- Closes the back of a robot's base and carries all its outside connections.
- Datum: centre of the base's opening, 90 mm wide and 128 mm high.
- Base: six M4 threads at ±51.5 mm across, at heights −62, 0 and 62.
- Round sockets: M25 power (nut 32 mm across flats) and M20 signal (nut 26 mm).
- Air unions: two M14, one M12. Network socket: M20, nut 24 mm.
- D-sub: 15-way, mounted from behind, screws 33.3 mm apart, shell opening 28.8 x 11.4 mm.
- Battery holder: 32.5 mm wide and 65 mm long over its ears. It must come out from outside, on a lid 48 x 88 mm with M3 screws on 38 x 78 mm.
- One M4 earth stud inside.
- Cables are screwed on and tugged by hand. Indoor use.
- 1,500 a year.

Everything behind the plate has to fit the 90 x 128 mm opening, so the layout comes first. The two large sockets go side by side at the bottom, 40 mm apart, which leaves room between their nuts. The battery window, 35 x 66 mm, fills the upper part of one side and passes the holder. The network socket, D-sub and three air unions share the other side.

The plate is 120 x 154 mm and laps the opening by 15 mm at the sides and 13 mm at top and bottom, enough for the six 4.5 mm screw holes.

It is 2 mm DC01, laser cut flat. That suits so many different holes and costs no tool. The D-sub's screw holes run into its main cut-out, because the 0.65 mm webs between them would burn away.

Four M3 clinch nuts hold the lid, so it comes off without reaching behind the plate. A pressed-in stud takes the earth lead. Powder coating protects the outside.

CAD program (CadQuery, mm):

```python
"""Rear plate."""

import cadquery as cq

CLEAR = {3: 3.4, 4: 4.5, 5: 5.5, 6: 6.6, 8: 9}
REAR_Z = 90
REAR_PLATE = (120, 154)
REAR_SCREWS = [(y, REAR_Z + z) for y in (-51.5, 51.5) for z in (-62, 0, 62)]
SHEET = 2
DSUB_SCREWS = 33.3
DSUB_CUT = (28.8, 11.4)
DSUB_HOLE = 3.2
POWER_SOCKET, SIGNAL_SOCKET, REAR_NETWORK, REAR_DSUB, REAR_AIR, REAR_EARTH = (20, -44), (-20, -44), (26, 49), (33, 4), [(15, -14), (15, 6), (15, 26)], (0, -57)
LID_AT = (-20, 19)
LID_WINDOW = (35, 66)
LID_SCREWS = (38, 78)
LID_SPOTS = [(x * LID_SCREWS[0] / 2, y * LID_SCREWS[1] / 2) for x in (-1, 1) for y in (-1, 1)]
CLINCH_HOLE = {3: 4.2, 4: 5.4, 5: 6.4}


def dsub_cutout(at):
    """For a DA-15 socket that stands along y; the plug's shell enters it. The screws' holes open into it, since a web of 0.65 would burn away."""
    shell = cq.Workplane("XY").center(*at).rect(DSUB_CUT[1], DSUB_CUT[0]).extrude(SHEET).edges("|Z").fillet(2.5)
    screws = cq.Workplane("XY").center(*at).slot2D(DSUB_SCREWS + DSUB_HOLE, DSUB_HOLE, 90).extrude(SHEET)
    return shell.union(screws)


AIR_THREADS = (14, 12, 14)
NETWORK_THREAD = 20
SOCKET_THREADS = (25, 20)
HOLE_PLAY = 0.3
REAR_SPOTS = [(-y, z - REAR_Z) for y, z in REAR_SCREWS]
LID_NUTS = [(LID_AT[0] + x, LID_AT[1] + y) for x, y in LID_SPOTS]

window = cq.Workplane("XY").center(*LID_AT).rect(*LID_WINDOW).extrude(SHEET).edges("|Z").fillet(3)

plate = (
    cq.Workplane("XY")
    .rect(*REAR_PLATE)
    .extrude(SHEET)
    .edges("|Z")
    .fillet(4)
    .cut(window)
    .cut(dsub_cutout(REAR_DSUB))
    .faces(">Z")
    .workplane(origin=(0, 0, 0))
)
for at, thread in zip((POWER_SOCKET, SIGNAL_SOCKET, REAR_NETWORK, *REAR_AIR), (*SOCKET_THREADS, NETWORK_THREAD, *AIR_THREADS)):
    plate = plate.pushPoints([at]).hole(thread + HOLE_PLAY)
plate = (
    plate.pushPoints(REAR_SPOTS)
    .hole(CLEAR[4])
    .pushPoints(LID_NUTS)
    .hole(CLINCH_HOLE[3])
    .pushPoints([REAR_EARTH])
    .hole(4)
)

result = plate
```
